Hold the lower end of a milling spindle on its vertical slide. The spindle's axis stands 60 mm ahead of the slide plate, which is 120 wide. The place to grip is the nose, 58 mm in diameter and 22 long, under an 80 mm body. The nose bearings are inside the body and must not be squeezed.

A second clamp, 170 mm higher, shares the load. With 200 N at the cutter's tip, 86.5 mm below this clamp, about 300 N comes here in any level direction. The spindle must come out without disturbing its alignment.

A camera holder goes on the near side: a flange 46 long and 5 thick, centred 59 ahead of the slide plate, with two M4 screws 35 apart. At the end of travel a wall passes 65 mm from the spindle's centreline and reaches 47 mm ahead of the slide plate, so the flange must not stick out. One a year.

The load follows from the levers: 200 N x 256.5 / 170 = 300 N. A 15 mm plate of 6061-T6 with at least 26 mm of metal beside the bore carries that easily. It also fits the 22 mm nose, so the grip stays below the bearings, and the body's shoulder rests on top and sets the height.

A 2 mm slit runs from the 58 mm bore out through the front. One M6 screw closes it, its head in a flat pocket milled into the slanted corner. The clamp is bored whole and slit last, so the bore stays round while it is cut.

Three M6 screws hold it to the slide. Two 6 mm dowels, 104 mm apart, fix its place, so only the pinch screw is loosened here to remove the spindle.

The near side is stepped back 5 mm, which brings the camera holder's flange flush and keeps it 5 mm off the wall.

The model, in CadQuery:

```python
"""Lower clamp."""

import cadquery as cq

SIDES = (-1, 1)
LEAD_IN = 0.5  # chamfer at the mouth of each seat
DOWEL_SLIP = 0.03
DRILL_POINT = 0.3  # a 118 degree point's length, in diameters
REAM_STOCK, REAM_ROOM = 0.2, 1  # what the reamer takes; how far a dowel's hole goes past its pin, and the drill past the reamer
PLATE_T, PLATE_W = 15, 120
CLAMP_DOWEL_Y = 52
CLAMP_L, CLAMP_SIDE, CLAMP_NOSE_W, CLAMP_SLIT, CLAMP_SCREW_PITCH = 116, 84, 56, 2, 20
PINCH_X, PINCH_SEAT, PINCH_POCKET_RUN = 108, 12, 1
PINCH_POCKET_W = 11
SPINDLE_OUT = 60
CAMERA_OUT = SPINDLE_OUT - 1
HOLDER_L = 46
HOLDER_FLANGE = 5
HOLDER_SCREW = 17.5
HOLDER_STEP, HOLDER_STEP_R = CAMERA_OUT - HOLDER_L / 2 - 3, 6  # the holder's flange lies flush in a step of the lower clamp, clear of the wall at the end of travel
NOSE_D = 58

half = PLATE_W / 2
step = HOLDER_FLANGE
mid = PLATE_T / 2

# With a step in the near side, for the camera holder's flange
clamp = (
    cq.Workplane("XY")
    .polyline([
        (0, -half),
        (HOLDER_STEP - step, -half),
        (HOLDER_STEP, step - half),
        (CLAMP_SIDE + step, step - half),
        (CLAMP_L, -CLAMP_NOSE_W / 2),
        (CLAMP_L, CLAMP_NOSE_W / 2),
        (CLAMP_SIDE, half),
        (0, half),
    ])
    .close()
    .extrude(PLATE_T)
    .edges(cq.selectors.NearestToPointSelector((HOLDER_STEP, step - half, mid)))
    .fillet(HOLDER_STEP_R)
)

# Pocket for the pinch screw's head
PINCH_MOUTH = CLAMP_NOSE_W / 2 + CLAMP_L - PINCH_X + (PINCH_POCKET_W + PINCH_POCKET_RUN) / 2
pinch_pocket = (
    cq.Workplane("XZ", origin=(PINCH_X, -PINCH_SEAT, mid))
    .slot2D(PINCH_POCKET_W + PINCH_POCKET_RUN, PINCH_POCKET_W)
    .extrude(PINCH_MOUTH - PINCH_SEAT)
)
clamp = clamp.cut(pinch_pocket)

# M6 threads in the rear face
screw_points = [(0, k * CLAMP_SCREW_PITCH) for k in (-1, 0, 1)]
clamp = (
    clamp.copyWorkplane(cq.Workplane("ZY", origin=(0, 0, mid)))
    .pushPoints(screw_points).hole(6, 13)
    .pushPoints(screw_points).hole(5, 15)
)

# Dowels' blind holes, free on their pins
dowel_d, dowel_l = 6, 16
ream_depth = dowel_l / 2 + REAM_ROOM
drill_d, drill_depth = dowel_d - REAM_STOCK, ream_depth + REAM_ROOM
dowel_points = [(0, s * CLAMP_DOWEL_Y) for s in SIDES]
clamp = (
    clamp.copyWorkplane(cq.Workplane("ZY", origin=(0, 0, mid)))
    .pushPoints(dowel_points)
    .cskHole(dowel_d + DOWEL_SLIP, dowel_d + 2 * LEAD_IN, 90, depth=ream_depth)
    .pushPoints(dowel_points)
    .hole(drill_d, drill_depth)
)
for s in SIDES:
    point = cq.Solid.makeCone(
        drill_d / 2, 0, DRILL_POINT * drill_d,
        cq.Vector(drill_depth, s * CLAMP_DOWEL_Y, mid), cq.Vector(1, 0, 0),
    )
    clamp = clamp.cut(cq.Workplane(obj=point))

# Seat for the spindle's nose
clamp = (
    clamp.copyWorkplane(cq.Workplane("XY", origin=(SPINDLE_OUT, 0, PLATE_T)))
    .pushPoints([(0, 0)])
    .cskHole(NOSE_D, NOSE_D + 2 * LEAD_IN, 90, depth=PLATE_T)
)

# Pinch screw: clearance on the near side of the slit, M6 thread on the far side
clamp = (
    clamp.copyWorkplane(cq.Workplane("XZ", origin=(PINCH_X, -PINCH_SEAT, mid)))
    .pushPoints([(0, 0)]).hole(6.6, PINCH_SEAT)
)
clamp = (
    clamp.copyWorkplane(cq.Workplane("XZ", origin=(PINCH_X, CLAMP_SLIT / 2, mid)))
    .pushPoints([(0, 0)]).hole(6, 14)
    .pushPoints([(0, 0)]).hole(5, 16)
)

# M4 threads for the camera holder
holder_points = [(s * HOLDER_SCREW, 0) for s in SIDES]
clamp = (
    clamp.copyWorkplane(cq.Workplane("XZ", origin=(CAMERA_OUT, step - half, mid)))
    .pushPoints(holder_points).hole(4, 9)
    .pushPoints(holder_points).hole(3.3, 10.4)
)

# Slit from the seat to the nose
slit = (
    cq.Workplane("XY", origin=(SPINDLE_OUT, -CLAMP_SLIT / 2, 0))
    .box(CLAMP_L - SPINDLE_OUT, CLAMP_SLIT, PLATE_T, centered=False)
)
result = clamp.cut(slit)
```
